The pedestal carries the upright spindle of a sprue picker's swinging frame on a 10 mm steel base plate with a 70 mm hole; 300 are needed a year. Measured up from the plate's top face, it holds two bearings, 52 mm outside and 15 mm wide, at 12 to 27 mm and 51 to 66 mm, with a 24 mm spacer between their outer rings, while a 40 mm spindle nut turns below them and a cap with a 2.2 mm spigot, screwed down by four M5 screws on a 48 mm square, clamps the rings from above. The frame's underside passes at 78 mm, the cap takes 6 mm of that, parts swinging round the pedestal leave a radius of 65 mm free, and the arm tilts the spindle with about 26 N m at rest and up to 141 N m when it is stopped.

The two bearings must stay in line under 141 N m. Their centres are 39 mm apart, so each sees up to 141 / 0.039 = 3,600 N.

I turn the body from thick S235 tube, which welds well to the base. A 69.5 mm spigot, 5 mm long, centres it in the plate's hole. Both bearings sit in one 52 mm bore, finished after welding, so that weld shrinkage cannot put the seats out of line.

Below 12 mm the bore narrows to 45 mm. That leaves a 3.5 mm ledge for the lower outer ring and lets the 40 mm nut turn freely. The body is 68 mm high, 2 mm above the upper bearing. The cap's spigot is 2.2 mm long, so it lands on the outer ring with 0.2 mm still open under the cap's rim, and the screws clamp the rings. The cap's top then stands 6 mm above the body, and 4 mm remain under the frame.

The outside is 100 mm. The four M5 threads keep more than 5 mm of wall towards the bore.

The part in build123d (millimetres):

```python
"""Pedestal."""

from build123d import *

X, Y, Z = Vector(1, 0, 0), Vector(0, 1, 0), Vector(0, 0, 1)
SIDES = (-1, 1)  # either side of the axis, in x and in y


def square(length, width=None):
    """Four holes about the origin."""
    return [(sx * length / 2, sy * (width or length) / 2) for sx in SIDES for sy in SIDES]


SCREWS = {2.5: (0.45, 2.9, 5, 4.5, 2), 3: (0.5, 3.4, 6.5, 5.5, 2.5), 4: (0.7, 4.5, 7.5, 7, 3), 5: (0.8, 5.5, 9.5, 8.5, 4),
          6: (1, 6.6, 11, 10, 5), 8: (1.25, 9, 14, 13, 6), 10: (1.5, 11, 17.5, 16, 8)}
BASE_T = 10
PEDESTAL_D, PEDESTAL_H, PEDESTAL_SPIGOT = 100, 68, 70
BEARING_D = 52
BEARING_W = 15
SPACER_L = 24
CAP_SPIGOT = 2  # how deep it enters the bore; its other 0.2 mm is the gap under the cap's rim
PEDESTAL_TOP = BASE_T + PEDESTAL_H
UPPER_BEARING = PEDESTAL_TOP - CAP_SPIGOT - BEARING_W
LOWER_BEARING = UPPER_BEARING - SPACER_L - BEARING_W
CAP_SCREWS = square(48)


def frame(at, way=Z, toward=None):
    """A place whose z points along way, and whose x points toward."""
    return Location(Plane(origin=at, z_dir=way, x_dir=toward or (Y if abs(Vector(way).X) > 0.9 else X)))


def boss(places, way, d, length, mode=Mode.ADD):
    with Locations(*[frame(p, way) for p in places]):
        Cylinder(d / 2, length, align=(Align.CENTER, Align.CENTER, Align.MIN), mode=mode)


def drill(places, way, d, depth):
    boss(places, way, d, depth, Mode.SUBTRACT)


def tap(places, way, m, depth, pitch=None):
    """A blind thread, drilled three pitches deeper."""
    pitch = pitch or SCREWS[m][0]
    drill(places, way, m, depth)
    drill(places, way, round((m - pitch) * 20) / 20, depth + 3 * pitch)


def outline(corners, plane=Plane.XY):
    """A sketch through corners (u, v) or (u, v, radius)."""
    with BuildSketch(plane) as sketch:
        Polygon(*[c[:2] for c in corners], align=None)
        for u, v, *radius in corners:
            if radius:
                fillet(sketch.vertices().sort_by_distance((u, v, 0))[0], radius[0])
    return sketch.sketch


def turned(profile, mode=Mode.ADD):
    """A body of revolution about z through (diameter, z)."""
    revolve(outline([(d / 2, z, *radius) for d, z, *radius in profile], Plane.XZ), Axis.Z, mode=mode)


floor = LOWER_BEARING - BASE_T
with BuildPart() as part:
    turned([(45, -5), (PEDESTAL_SPIGOT - 2.5, -5), (PEDESTAL_SPIGOT - 0.5, -4), (PEDESTAL_SPIGOT - 0.5, 0), (PEDESTAL_D, 0), (PEDESTAL_D, PEDESTAL_H - 1),
            (PEDESTAL_D - 2, PEDESTAL_H), (BEARING_D + 2, PEDESTAL_H), (BEARING_D, PEDESTAL_H - 1), (BEARING_D, floor), (45, floor)])
    tap([(x, y, PEDESTAL_H) for x, y in CAP_SCREWS], -Z, 5, 10)

result = part.part
```
